A clear dome and the pilot's camera sit at the front of a drone, on a piece that closes its body. Measured from the aircraft's centre and the body's floor, the dome's flange lies at x = 145, centred at z = 24, with six 2.2 mm screws on a 58 mm circle; the camera's mount has two such screws 17 mm above and below centre. Below the 3 mm floor plate, which ends at x = 128, hangs a steerable antenna, on the same four M3 bolts that hold this piece, at x = 111.5 and 121.5, y = ±9. In landing the front bolts pull about 210 N each. The deck above, underside at z = 45, ends at x = 112, and a riser on it ends at x = 116. An 18 x 30 x 7 mm converter has to fit inside. Make 150 a year.

Box, neck and dome ring want to be one hollow piece open to the body behind, which printing in PA12 powder gives directly.

The bolts set the floor. At 210 N each they need metal threads, so it is 7.5 mm thick and takes four M3 inserts 5 mm long; a pull test should confirm them. The converter is glued on top of this floor, in a room 48 mm wide and 22 deep.

The box is 54 wide and 45 high, and steps up by 5 mm ahead of the riser. A 53 mm neck leads to a 56 mm ring, 4 thick, with lugs for the dome's screws and deeper bosses for the camera's mount. Holes of 10 and 7 mm pass the camera's leads. Each side also has a shallow panel and a small screw boss, which carry no load.

CAD program (CadQuery, mm):

```python
"""Nose."""

from math import cos, radians, sin
import cadquery as cq

SIDES = (1, -1)
PILOT_SMALL = 1.7
INSERT_D, INSERT_L = 4, 5  # M3 heat-set insert
SHORT_SCREW_L = 4.5
PLATE_T = 3
ARM_T = 8
POST_H = 45
ARM_Z = 188
MID_Z = ARM_Z + ARM_T
FLOOR_Z = MID_Z + PLATE_T
WALL = 2
NOSE_X, NOSE_HALF, NOSE_RING_X, NOSE_RING_D, NOSE_NECK_D = (105, 129), 27, (141, 145), 56, 53
NOSE_FLOOR, NOSE_SIDE_SCREW = INSERT_L + 2.5, (120, 42)
NOSE_BOLTS = [(x, side * 9) for x in (111.5, 121.5) for side in SIDES]
DOME_Z = 223
DOME_PCD = 58
DOME_LUG = 6
DOME_SCREWS = 6
GIMBAL_EARS = 17
VIDEO_LEAD_Y = -18.5
RISER_FRONT = 116


def ring(d, count, start=0):
    return [(d / 2 * cos(a), d / 2 * sin(a)) for a in (radians(start + k * 360 / count) for k in range(count))]


def rounds(d, points, span):
    """Round bosses along x, at points (y, z)."""
    low, high = span
    return cq.Workplane("YZ", origin=(low, 0, 0)).pushPoints(points).circle(d / 2).extrude(high - low)


axis = [(0, DOME_Z - FLOOR_Z)]
screws = [(y, z + axis[0][1]) for y, z in ring(DOME_PCD, DOME_SCREWS)]
ears = [(0, axis[0][1] + side * GIMBAL_EARS) for side in SIDES]
length = NOSE_X[1] - NOSE_X[0]
middle = sum(NOSE_X) / 2

piece = (
    cq.Workplane("XY", origin=(middle, 0, POST_H / 2))
    .box(length, 2 * NOSE_HALF, POST_H)
    .edges("|Z")
    .fillet(2)
)
riser = (
    cq.Workplane("XZ")
    .polyline([(RISER_FRONT + 1, POST_H), (RISER_FRONT + 3, POST_H + 5), (NOSE_X[1], POST_H + 5), (NOSE_X[1], POST_H)])
    .close()
    .extrude(NOSE_HALF - 5, both=True)
)
piece = (
    piece.union(riser)
    .union(rounds(NOSE_NECK_D, axis, (NOSE_X[1], NOSE_RING_X[0])))
    .union(rounds(NOSE_RING_D, axis, NOSE_RING_X))
    .union(rounds(DOME_LUG, screws, (NOSE_RING_X[0] - 2, NOSE_RING_X[1])))
)
for side in SIDES:
    recess = (
        cq.Workplane("XY", origin=(middle, side * NOSE_HALF, POST_H / 2))
        .box(length - 8, 2 * 0.8, POST_H - 10)
        .edges("|Y")
        .fillet(2)
    )
    piece = piece.cut(recess)

# Hollow, open to the body
hollow = cq.Workplane("XY", origin=(NOSE_X[0], 0, NOSE_FLOOR)).box(
    length - WALL, 2 * NOSE_HALF - 6, POST_H - WALL - NOSE_FLOOR, centered=(False, True, False)
)
piece = (
    piece.cut(hollow)
    .cut(rounds(38, axis, (NOSE_X[1] - WALL, NOSE_X[1] + WALL)))
    .cut(rounds(NOSE_NECK_D - 2 * WALL, axis, (NOSE_X[1] + WALL, NOSE_RING_X[0])))
    .cut(rounds(10, axis, NOSE_RING_X))
    .cut(rounds(7, [(VIDEO_LEAD_Y, axis[0][1])], NOSE_RING_X))
    .union(rounds(DOME_LUG, ears, (NOSE_RING_X[0] - 4, NOSE_RING_X[1])))
    .cut(rounds(PILOT_SMALL, screws + ears, (NOSE_RING_X[0] - 4, NOSE_RING_X[1])))
    .cut(cq.Workplane("XY").pushPoints(NOSE_BOLTS).circle(INSERT_D / 2).extrude(NOSE_FLOOR))
)
for side in SIDES:
    boss = cq.Workplane("XZ", origin=(NOSE_SIDE_SCREW[0], side * NOSE_HALF, NOSE_SIDE_SCREW[1]))
    depth = side * (SHORT_SCREW_L + 1)
    piece = piece.union(boss.circle(5.4 / 2).extrude(depth)).cut(boss.circle(PILOT_SMALL / 2).extrude(depth))

result = piece
```
